To stay upright under water, a pool cleaner needs lift high up on both sides. Two equal blocks give it, one on each side under the roof. Datum for the left one: floor z = 0, machine centre, front toward −y; mm.

- Lift: at least 1 N each, kept at 3 m depth.
- A hollow peg hangs from the roof at x 117. Its end, at z 218, is about 9 wide and runs from y 15 to 65, and it widens upward by 0.6° a side.
- Room: x 104 to 130, y −22 to 110, z above 155. The roof's underside falls from z 252 at y −15 to z 232 at y 95.
- The filter basket passes close by on the inner side, so nothing may hang loose.
- It has to go on by hand, without glue.
- Chlorinated or salt water. We need 100,000 a year.

Lift means volume, and it must not soak up water, so the block is closed-cell foam, foamed in a shut mould.

It is 20 mm wide, 110 long and about 71 high on average. Its top slopes with the roof. Less taper and peg hole this makes some 130 cm³, or 1.3 N of displaced water, of which the foam's own weight takes little.

At 3 m the water adds 0.3 bar. A foam so soft that only the gas in its cells resists would shrink to 77% there and displace just 1.0 N, which its own weight brings below the need. So the foam must be firm. Polyethylene foam of some 60 kg/m³, which pool water does not harm, makes a block of 8 g. It may lose a tenth of its volume at that depth, which leaves 1.3 × 0.9 − 0.08 = 1.09 N. The loss is still to be measured on a sample, over some hours, before the foam is ordered.

The hole is about 18 mm deep and 0.4 mm tighter than the peg on each side, so the block is simply pushed on and grips. Under water its lift presses it further onto the peg. The long, flat peg also keeps it from turning toward the basket.

The sides taper by 1° toward the bottom, which lets the block out of its mould. Both ends of the peg hole are equally tight, and the block is symmetrical left to right, so one mould serves both sides.

The model, in FreeCAD:

```python
"""Float. Closed-cell foam, pushed onto a long peg under the roof.

x = 0 is the middle of the peg, which is x 117 in the machine; y and z are the machine's own.
"""

import math
import FreeCAD as App
import Part
from FreeCAD import Vector

DRAFT = 0.6
FLOAT_PEG = (15, 65)


def lean(height, degrees=DRAFT):
    return abs(height) * math.tan(math.radians(degrees))


def frame(us, vs, z, radius, inset=0):
    """A closed rectangle at height z, with its corners rounded."""
    (u0, u1), (v0, v1) = sorted(us), sorted(vs)
    r = radius - inset
    centres = [(u1 - radius, v0 + radius), (u1 - radius, v1 - radius), (u0 + radius, v1 - radius), (u0 + radius, v0 + radius)]
    arcs = []
    for i, (u, v) in enumerate(centres):
        angles = [math.radians(90 * i + a) for a in (-90, -45, 0)]
        arcs.append([Vector(u + r * math.cos(a), v + r * math.sin(a), z) for a in angles])
    edges = []
    for i, points in enumerate(arcs):
        edges.append(Part.Arc(*points).toShape())
        edges.append(Part.LineSegment(points[2], arcs[(i + 1) % 4][0]).toShape())
    return Part.Wire(edges)


def slab(xs, ys, zs, radius, draft=DRAFT):
    """A rib, pad or pocket: xs by ys at the first z, drawn in toward the second."""
    return Part.makeLoft([frame(xs, ys, z, radius, lean(z - zs[0], draft)) for z in zs], True, True)


def across(points, xs):
    """A (y, z) outline drawn out along x."""
    corners = [Vector(xs[0], y, z) for y, z in points]
    return Part.Face(Part.makePolygon(corners + corners[:1])).extrude(Vector(xs[1] - xs[0], 0, 0))


def float_top(y):
    return 244 - 0.2 * y


def float_peg(inset):
    return slab((inset - 5, 5 - inset), (FLOAT_PEG[0] + inset - 0.5, FLOAT_PEG[1] - inset + 0.5), (262, float_top(40) - 18 - inset / 2), 4.6 - inset)


block = slab((-10, 10), (-15, 95), (250, 165), 5, 1)
block = block.cut(across([(-20, float_top(-20)), (100, float_top(100)), (100, 260), (-20, 260)], (-12, 12)))
block = block.cut(float_peg(0.4))

result = block
Part.show(result)
```
